A rod end pulls a robot finger closed through a small fork, and this is the pin between them. The rod end's steel ball has a 2 mm bore and is 3.5 mm wide. The fork is aluminium, 9.4 mm over its outer faces with a 3.6 mm slot in the middle, and both cheeks are bored 2 mm in one pass, with a lead-in on one side.

The load is 200 N, reversing, while the ball rocks through about 70°. Printed covers pass close by on both sides, so nothing may stand out of the fork. It has to go in from the side with the lead-in and must not creep out. 400 a year.

With covers close on both sides there is no place for a head or a clip, so the pin holds itself by a press fit in one cheek only. The first 6.3 mm are ground to 1.96 mm. They slide through the near cheek and the ball and end up in the far cheek. The last 2.6 mm are 2.02 mm and grip the near cheek. That way the tight part never has to pass the ball.

It is 9 mm long, so it stays 0.2 mm below each face. Treated as a beam across the slot, 200 N × 3.6 / 8 = 90 N mm bends it with about 120 MPa, little for hardened 420 stainless. The hardness is there for the rocking ball. The pin is turned, hardened and ground, with 0.15 mm chamfers at both ends.

CAD program (FreeCAD, mm):

```python
"""Crank pin."""

import FreeCAD as App
import Part
from FreeCAD import Vector

PRESS = 0.02  # on a shaft that is pressed in
RUN = 0.04  # off a shaft that runs
DOWEL = 2
SMALL_PINS = {"Link pin": (3.2, 1.2), "Crank pin": (9, 6.3)}  # length, and how much of it is a running fit


def spin(profile):
    """Revolves corners (along the axis, radius) about Z."""
    points = [Vector(radius, 0, along) for along, radius in profile]
    half = Part.Face(Part.makePolygon(points + points[:1]))
    return half.revolve(Vector(0, 0, 0), Vector(0, 0, 1), 360)


def make_small_pin(length, eye):
    """A link or a rod end runs on its lower end; its upper end is pressed in."""
    tight, slim = (DOWEL + PRESS) / 2, (DOWEL - RUN) / 2
    return spin([(0, 0), (0, slim - 0.15), (0.15, slim), (eye, slim), (eye + 0.1, tight), (length - 0.15, tight), (length, tight - 0.15), (length, 0)])


result = make_small_pin(*SMALL_PINS["Crank pin"])
Part.show(result)
```
